Each pole of a four-pole 400 V, 100 A switch is a middle frame between two side covers. Design the left cover. Sizes in mm from pole centre, rail face and rail centre line.

- Meets the next pole 17.8 left and the frame 8.9 left, where terminals and current path are centred.
- Handle hub: 7.8 diameter, ending 16.9 left, axis 52.3 forward; 300 N.
- Rivets: 2 diameter, heads sunk; 34.5 and 3.6 forward at heights ±25, in frame spigots 4.5 × 4; 50.6 at ±18.7.
- M6 screws at heights ±33, reached from the front by a 4 mm key.
- 9.2 cables enter above and below, 14.3 forward.
- Terminal cages: 14.4 wide, 8.8 high, backs 7.6 forward when open, with 0.9 shutters on their outer faces.
- Conductors 3 × 10, front faces 10 and 22 forward.
- Slider: 8.4 high, moves 4.5.
- Cap flanges hook behind the front, 44 forward.
- Label cover: ears of 1.6 radius turn on a pivot 54.5 forward at height -20.9.
- Hooks the 35 × 1 rail's upper lip; guides 2 mm latch wings, 1.3 behind the rail face, through 3.8.
- Self-extinguishing; mould without side slides; 200,000 yearly.

The cover needs holes in its front and at both ends, but the mould may have no side slides. The joint with the frame runs through the middle of those holes, so each is only a half-round or half-square channel, open toward the frame. The whole part then pulls across its width, with 0.6° of draft.

It is injection moulded in V0 polycarbonate, which insulates and puts itself out after an arc. The side wall is 1.5 mm. Round the hub it thickens to 3.1 mm, of which the hub fills 2.2 mm: 300 N / (7.8 × 2.2 mm) is about 17 MPa.

Conductor slots are 5.15 mm deep from the joint, for half a 10 mm bar. Ribs guide the slider with 0.12 to 0.2 mm above and below. Sockets 4.2 mm deep round four of the rivets take spigots of the frame, and lengthen the surface path from live parts to the rivet. Sinks 1 mm deep keep the rivet heads below the outer face. The claw has a 1.2 mm slot for the rail's 1 mm lip.

The part in CadQuery (millimetres):

```python
"""Left shell."""

import cadquery as cq
from math import cos, radians, sin, tan

MODULE = 17.8
SEAM = MODULE / 2
WALL = 1.5
RIB = 1.2
DRAFT = 0.6
FIT, PLAY, SLACK = 0.12, 0.2, 0.3  # clearances of pieces that are laid in, of pieces that move, and across the bends of a stamping
SLOPE = tan(radians(DRAFT))
HALF_H, BAND_H, BAND_FRONT, BAND_REAR = 41, 42, -33.5, -2.7
SHOULDER, NOSE_FRONT, NOSE_SAG, NOSE_H = -44, -57, 1, 22.5  # DIN 43880 nose, 45 high
RAIL_H, RAIL_SLOT, CLAW_REACH, BACK = 17.7, 1.2, 2.5, 4.8  # IEC 60715 rail TH35, recess 35.4
FOOT_NOTCH, FOOT_LIP, FOOT_SLOT = -20.2, -18.2, 1.6
SCREW_Z, ACCESS_D = 33, 6.8
SIDE_HOLES, SIDE_HOLE_D, SIDE_HOLE_DEPTH = [(-0.3, 33.5), (-51.8, -13.2)], 3.8, 3.3
SEAT, RIB_TOP = 5.15, 3.5  # slot floors and low ribs, from the seam
VENT_W, PROP_ZS, LAP, FUNNEL = 1.4, (7.2, 10.2, 16.2), 3, 1
BODY_RIVETS = [(y, z) for y in (-34.5, -3.6) for z in (25, -25)]
NOSE_RIVETS = [(-50.6, z) for z in (18.7, -18.7)]
RIVET_HOLE = 2.4
SINK_D, NOSE_SINK_D, SINK = 5, 4.3, 1
BOSS_R, NOSE_BOSS_R, SPIGOT_R, SPIGOT_L = 3.4, 2.35, 2.25, 4  # spigots lengthen the creepage to the rivets
AXIS_Y = -52.3
DRUM_R = 7
DRUM_X = 13.1
BORE_R = 4
GAP = 3.3
WIPE = 1 + PLAY  # the overtravel, and the play that the springs take up in hub, cam eye and roller
STROKE = GAP + WIPE
CAP_T = 1.2
SKIRT_T = 1
CAP_TAIL = -41.3
PIVOT_Y = -54.5
PIVOT_Z = -20.9
EAR_R = 1.6
COVER_FRONT = -59
COPPER_T = 3
COPPER_R = 3
CONTACT_Y, TONGUE_Y = -10, -22
CONTACT_END = 6.4
STEP_Z = 22.4
TONGUE_END = 37.2
TIP_T = 1
BRIDGE_Y = CONTACT_Y - 2 * TIP_T
SCREEN_Y = TONGUE_Y - SLACK - RIB  # front of the wall between the arcs and the handle
CAGE_L = 8.8
CAGE_T = 2
OPENING = 9.4
SHUTTER_T = 0.9
CAGE_BACK = TONGUE_Y + COPPER_T + OPENING + CAGE_T
POCKET_IN, POCKET_OUT = SCREW_Z - CAGE_L / 2 - PLAY, SCREW_Z + CAGE_L / 2 + SHUTTER_T + PLAY
SCREW_L = 14.5
HEAD_H = 3
HEAD_Y = TONGUE_Y - SCREW_L - HEAD_H
SLIDER_T = 8.4
SLIDER_FRONT = -23.4
SPARE = 0.5
BUFFER_Y = SLIDER_FRONT - STROKE - PLAY - RIB  # front of the frame's rib that holds a slider until the handle is in
LATCH_TRAVEL = 3.8
WING_T = 2
WING_TOP = -22
WING_END = -35.7
LATCH_Y = RAIL_SLOT + 0.1


def inset(points, distance):
    """The corners of a counterclockwise polygon, moved in with its sides."""
    corners = [cq.Vector(*p) for p in points]
    sides = [(b - a).normalized() for a, b in zip(corners, corners[1:] + corners[:1])]
    normals = [cq.Vector(-s.y, s.x) for s in sides]
    moved = [p + (m + n) * (distance / (1 + m.dot(n))) for p, m, n in zip(corners, normals[-1:] + normals, normals)]
    return [(p.x, p.y) for p in moved]


def tapered(points, x, depth, slope=SLOPE):
    """A prism along x on a counterclockwise polygon in y and z, narrowing by the mould's draft."""
    near = [cq.Vector(x, *p) for p in points]
    far = [cq.Vector(x + depth, *p) for p in inset(points, abs(depth) * slope)]
    rings = [near, far, *zip(near, near[1:] + near[:1], far[1:] + far[:1], far)]
    faces = [cq.Face.makeFromWires(cq.Wire.makePolygon(ring, close=True)) for ring in rings]
    return cq.Workplane(obj=cq.Solid.makeSolid(cq.Shell.makeShell(faces)))


def area(u0, u1, v0, v1, x, depth, slope=SLOPE):
    """A tapered block on a rectangle between its limits."""
    return tapered([(u0, v0), (u1, v0), (u1, v1), (u0, v1)], x, depth, slope)


def discs(centres, radius, x, depth, slope=SLOPE):
    """Tapered round studs along x."""
    end, way = radius - abs(depth) * slope, cq.Vector(depth, 0, 0)
    cones = [cq.Solid.makeCone(radius, end, abs(depth), cq.Vector(x, y, z), way) for y, z in centres]
    return cq.Workplane(obj=cq.Compound.makeCompound(cones))


def polar(radius, angle):
    return radius * cos(radians(angle)), radius * sin(radians(angle))


def ear_room():
    rear, top = PIVOT_Y + EAR_R + 0.3, PIVOT_Z + EAR_R + 0.3
    return (
        cq.Workplane("YZ", origin=(SEAM, 0, 0))
        .moveTo(COVER_FRONT, -NOSE_H - 1)
        .lineTo(rear, -NOSE_H - 1)
        .lineTo(rear, top - EAR_R)
        .tangentArcPoint((rear - EAR_R, top), relative=False)
        .lineTo(COVER_FRONT, top)
        .close()
        .extrude(SEAM, taper=-DRAFT)
    )


def outline():
    """The body of the shell, from its side view."""
    band = [(BAND_FRONT - 5, HALF_H), (BAND_FRONT, HALF_H), (BAND_FRONT + 2.4, BAND_H), (BAND_REAR - 1.6, BAND_H), (BAND_REAR, HALF_H)]
    under = [(y, -z) for y, z in reversed(band)]
    claw = [(3, HALF_H), (BACK, 21.5), (BACK, 18), (2.7, RAIL_H - CLAW_REACH), (RAIL_SLOT + 0.2, RAIL_H - CLAW_REACH),
            (RAIL_SLOT, RAIL_H), (0, RAIL_H)]
    foot = [(0, FOOT_NOTCH), (FOOT_SLOT, FOOT_NOTCH), (FOOT_SLOT, FOOT_LIP), (FOOT_SLOT + RIB, FOOT_LIP), (BACK, FOOT_NOTCH),
            (BACK, -HALF_H), *under]
    corner = 1.2
    front = (
        cq.Workplane("YZ", origin=(SEAM, 0, 0))
        .moveTo(BAND_FRONT, HALF_H)
        .lineTo(SHOULDER + corner, HALF_H)
        .tangentArcPoint((SHOULDER, HALF_H - corner), relative=False)
        .lineTo(SHOULDER, -HALF_H + corner)
        .tangentArcPoint((SHOULDER + corner, -HALF_H), relative=False)
        .lineTo(BAND_FRONT, -HALF_H)
        .close()
        .extrude(SEAM, taper=DRAFT)
    )
    return tapered(list(reversed(band + claw + foot)), SEAM, SEAM).union(front)


def nose_core():
    """What lies under the caps: the bowed nose, set in from its front and its top."""
    front, top = CAP_T + FIT, SKIRT_T + FIT
    edge = NOSE_FRONT + NOSE_SAG + front
    z0, z1, z2 = (NOSE_H - top + (y - SHOULDER) * SLOPE for y in (NOSE_FRONT, edge, CAP_TAIL))
    bow_r = (z1**2 + NOSE_SAG**2) / (2 * NOSE_SAG)
    return (
        tapered([(NOSE_FRONT, -z0), (CAP_TAIL, -z2), (CAP_TAIL, z2), (NOSE_FRONT, z0)], SEAM, SEAM)
        .intersect(discs([(NOSE_FRONT + front + bow_r, 0)], bow_r, SEAM, SEAM))
        .cut(ear_room())
        .union(discs([(AXIS_Y, 0)], DRUM_R, SEAM, SEAM))
    )


def rooms():
    """Half the chamber of one current path, from the seam down to its floor"""
    depth, guide, inner = SEAM - WALL, SLIDER_T / 2 + PLAY, POCKET_IN - WALL
    boss_y, boss_z = BODY_RIVETS[2]
    # arc gas passes the plates and the conductor's edges, rounds the rear boss, and leaves at the top or bottom
    half = (
        discs([(boss_y, boss_z)], BOSS_R + VENT_W, SEAM, depth)
        .cut(area(CONTACT_Y, BACK, boss_z, BAND_H, SEAM, depth, -SLOPE))
        .union(area(0, VENT_W, -WING_TOP, BAND_H, SEAM, depth))
        .union(area(SHOULDER + WALL, -WALL, -1, inner, SEAM, depth))
        .union(area(AXIS_Y - DRUM_R - 1, CAP_TAIL, -1, NOSE_H + 2 * FIT, SEAM, depth))
        .union(area(SHOULDER + WALL, -WALL, POCKET_IN, POCKET_OUT, SEAM, depth))
    )
    walls = [
        (CAGE_BACK + FIT, CAGE_BACK + FIT + WALL, POCKET_IN, TONGUE_END),  # behind the cage
        (BUFFER_Y + WALL, BRIDGE_Y - COPPER_T - GAP - 1, guide, guide + RIB),  # slider guides
        (CONTACT_Y + SPARE, 0, guide, guide + RIB),
        (SCREEN_Y, SCREEN_Y + RIB, guide, inner),
        (CONTACT_Y - 6, CONTACT_Y - 6 + RIB, STEP_Z + COPPER_T + PLAY, inner),  # over the conductor's step
        *[(CONTACT_Y + 1, 0, z, z + RIB) for z in PROP_ZS],  # behind the conductor
    ]
    for wall in walls:
        half = half.cut(area(*wall, SEAM, depth, -SLOPE))
    half = half.cut(discs(BODY_RIVETS[::2], BOSS_R - 0.05, SEAM, depth, -SLOPE))
    claw = [(0, RAIL_H + WALL), (BACK - WALL, RAIL_H + WALL), (VENT_W, HALF_H - WALL), (VENT_W, BAND_H), (0, BAND_H)]
    return (
        half.mirror("XY", union=True)
        .union(tapered(claw, SEAM, depth))
        .union(area(LATCH_Y - PLAY / 2, LATCH_Y + WING_T + PLAY, WING_END - LATCH_TRAVEL, WING_TOP, SEAM, depth))  # latch guide
    )


def chamber(shell):
    """Hollows the shell, and fits the chamber with its seats, ribs and laps."""
    floor = MODULE - WALL
    seats = area(CONTACT_Y, CONTACT_Y + COPPER_T + SEAT * SLOPE, CONTACT_END, STEP_Z - COPPER_R, SEAM, SEAT)
    rib_h = SEAM - WALL - RIB_TOP
    ribs = area(SHOULDER + 1, HEAD_Y - 2 * FIT, SCREW_Z - 1, SCREW_Z + 1, floor, -rib_h)  # keeps the screw in
    dy, dz = polar(COPPER_R - PLAY - 1, 45)
    # in the conductor's bend, and keeps it on its props
    ribs = ribs.union(discs([(CONTACT_Y - COPPER_R + dy, STEP_Z - COPPER_R + dz)], 1, floor, -rib_h))
    # lengthen the creepage from the terminals through the seam
    laps = area(SHOULDER + WALL, TONGUE_Y + 1 + FIT, POCKET_OUT - 1, POCKET_OUT + 1.1 + FIT, SEAM, LAP + PLAY)
    access = (
        cq.Workplane("XZ", origin=(SEAM, SHOULDER, 0))
        .pushPoints([(0, SCREW_Z), (0, -SCREW_Z)])
        .circle(ACCESS_D / 2)
        .extrude(WALL + 0.5, both=True)
    )
    return (
        shell.cut(rooms())
        .cut(seats.mirror("XY", union=True))
        .union(ribs.mirror("XY", union=True))
        .cut(laps.mirror("XY", union=True))
        .cut(access)
    )


def terminal(end):
    """Opens half a pocket to its tongue and, by a funnel, to its cable, at the upper (1) or the lower end (-1)."""
    front, rear = TONGUE_Y + COPPER_T, CAGE_BACK - CAGE_T
    funnel = [
        (front, SCREW_Z + 1),
        (rear, SCREW_Z + 1),
        (rear, BAND_H - FUNNEL),
        (rear + 2 * FUNNEL, BAND_H + FUNNEL),
        (front - 2 * FUNNEL, BAND_H + FUNNEL),
        (front, BAND_H - FUNNEL),
    ]
    ways = area(TONGUE_Y - SLACK, front + 2 * SLACK, STEP_Z, SCREW_Z, SEAM, SEAT).union(tapered(funnel, SEAM, SEAT))
    return ways if end > 0 else ways.mirror("XY")


def bores(centres, diameter, x0, x1):
    """Round holes along x."""
    return cq.Workplane("YZ", origin=(x0, 0, 0)).pushPoints(centres).circle(diameter / 2).extrude(x1 - x0)


def cored(centres, diameter, x0, x1):
    """Deep holes, or bosses, along x, with draft."""
    return discs(centres, diameter / 2, x0, x1 - x0)


def make_right_shell():
    floor = MODULE - WALL
    cheek_h = MODULE - WALL - DRUM_X - PLAY
    shell = outline().faces(">X").edges().chamfer(0.3)
    shell = chamber(shell.union(nose_core())).cut(terminal(-1))
    cheek = (
        discs([(AXIS_Y, 0)], DRUM_R - (SEAM - WALL) * SLOPE, floor, -cheek_h)
        .cut(discs([(AXIS_Y, 0)], DRUM_R - WALL, floor, -cheek_h, -SLOPE))
        .cut(area(AXIS_Y - 2.6, SHOULDER, -DRUM_R, DRUM_R, floor, -cheek_h, -SLOPE))
        .union(discs(SIDE_HOLES, SIDE_HOLE_D / 2 + WALL, floor, -cheek_h))
    )
    # hub bearing, and the floors of the rivet sinks
    pads = (
        discs(NOSE_RIVETS[1:], NOSE_SINK_D / 2 + 0.85, floor, -1.6)
        .intersect(area(AXIS_Y - DRUM_R, SHOULDER, -21, 21, floor, -1.6))
        .mirror("XY", union=True)
        .cut(area(NOSE_FRONT, PIVOT_Y + EAR_R + 0.5, -NOSE_H, PIVOT_Z + EAR_R + 0.5, floor, -1.6, -SLOPE))
        .union(discs([(AXIS_Y, 0)], DRUM_R - 1, floor, -1.6))
    )
    half_ring = (
        cq.Workplane("YZ", origin=(MODULE, 0, 0))
        .center(AXIS_Y, 0)
        .circle(DRUM_R - 0.2)
        .circle(BORE_R + 1.2)
        .extrude(-0.2)
        .cut(area(AXIS_Y - DRUM_R, AXIS_Y + 0.4, -DRUM_R, DRUM_R, MODULE, -0.2, 0))
    )
    return (
        shell.union(cheek)
        .union(pads)
        .union(cored(NOSE_RIVETS, 2 * NOSE_BOSS_R, MODULE - WALL, SEAM))
        .cut(cored(BODY_RIVETS + NOSE_RIVETS, RIVET_HOLE, SEAM, MODULE))
        .cut(cored(BODY_RIVETS, 2 * (SPIGOT_R + FIT), SEAM, SEAM + SPIGOT_L + PLAY))
        .cut(bores(BODY_RIVETS, SINK_D, MODULE - SINK, MODULE))
        .cut(bores(NOSE_RIVETS, NOSE_SINK_D, MODULE - SINK, MODULE))
        .cut(bores([(AXIS_Y, 0)], 2 * BORE_R, SEAM, MODULE))
        .cut(cored(SIDE_HOLES, SIDE_HOLE_D, MODULE, MODULE - SIDE_HOLE_DEPTH))
        .cut(half_ring)
    )


result = make_right_shell().cut(terminal(1)).mirror("YZ")
```
